Inside a narrow sheet housing, a drive shaft's outer bearing needs a firm seat. The housing has a 6 mm side plate, which is the structure, and a 4 mm outer wall 191 mm away that is too soft for the load. The bearing is a square flanged unit, 143 mm wide, with four M14 bolts on a 111 mm square around the 50 mm shaft. It sits on the inner side of the outer wall, and its bolts pass through that wall. A second, oval unit, 197 mm high and 115 mm wide, sits on the side plate on the same axis. Both are lowered in from above. Beside the oval unit, a tapped bar for other bolts is welded upright to the side plate: 44 mm wide, 360 mm high and 12 mm thick, its middle 85 mm to one side of the shaft's axis. A sprocket outside loads the outer bearing with up to 18 kN, downward. Damp air with ammonia. Plan for 60 a year.

The load must reach the side plate without relying on the thin wall. A channel does this: its back lies flat behind the wall under the bearing, and its two legs run 191 mm to the side plate, where they are welded.

I laser cut and fold it from 8 mm stainless 304. The channel is 260 mm wide, so its legs stand 244 mm apart and span the tapped bar too. The square unit has that whole width; at the side plate the bar leaves 185 mm, and the oval unit clears it by 5.5 mm. It is open at top and bottom, and they drop in from above.

The legs are 220 mm high because they act as short cantilevers. 18 kN at 191 mm is 3.4 kN m, and two legs of 8 × 220 mm then see 27 MPa.

The back has a 66 mm hole for the shaft and four 15.5 mm holes on the 111 mm square. The bolts clamp wall, bracket and bearing together, so the wall is stiffened as well.

CAD program (CadQuery, mm):

```python
"""Bearing bracket. Backs the outer wall behind the travel shaft's bearing, and leads the chain's pull into the side plate."""

import math
import cadquery as cq

WALL_T = 4
PLATE_T = 6
STOUT_T = 8
BEND = 1.5  # inner radius of every fold, in thicknesses
CLEAR = {5: 5.5, 6: 6.6, 8: 9, 10: 11, 12: 13.5, 14: 15.5, 16: 17.5, 20: 22}  # ISO 273 clearance holes
TUBE_Y = 700
PLATE_X = 5474  # inner face of the side plates
OUTER_X = 5675
INSIDE_X = PLATE_X + PLATE_T
TRAVEL_Y = -TUBE_Y
TRAVEL_Z = 1500
TRAVEL_SHAFT = dict(y=TRAVEL_Y, z=TRAVEL_Z, d=50, tube=101.6, wall=3, ends=(290, 5750), span=(430, 5440), key=5717)
TRAVEL_BRACKET = (260, 220)
UCF = {50: (143, 111, 16, 18, 40, 22, (62.5, 3, 54.6)), 60: (175, 143, 19, 20, 48, 29, (75.6, 3.6, 68.7)), 80: (240, 200 / math.sqrt(2), 23, 18, 42, 18, (99, -15.3, 67.3))}


def rounded_block(w, h, length, x, r):
    """A block reaching from x back by h, with its two upright edges at x rounded."""
    return (
        cq.Workplane("XY")
        .box(h, w, length)
        .translate((x - h / 2, 0, 0))
        .edges("|Z and >X")
        .fillet(r)
    )


def channel(w, h, t, length):
    """A folded U, its back on the YZ plane and its legs pointing to -x."""
    outside = rounded_block(w, h, length, 0, (BEND + 1) * t)
    inside = rounded_block(w - 2 * t, h, length + 2 * t, -t, BEND * t)
    return outside.cut(inside)


bracket = channel(TRAVEL_BRACKET[0], OUTER_X - WALL_T - INSIDE_X, STOUT_T, TRAVEL_BRACKET[1])
bracket = (
    bracket.copyWorkplane(cq.Workplane("YZ"))
    .pushPoints([(0, 0)])
    .hole(TRAVEL_SHAFT["d"] + 16, STOUT_T)
)
bracket = (
    bracket.copyWorkplane(cq.Workplane("YZ"))
    .rarray(UCF[50][1], UCF[50][1], 2, 2)
    .hole(CLEAR[14], STOUT_T)
)

result = bracket
```
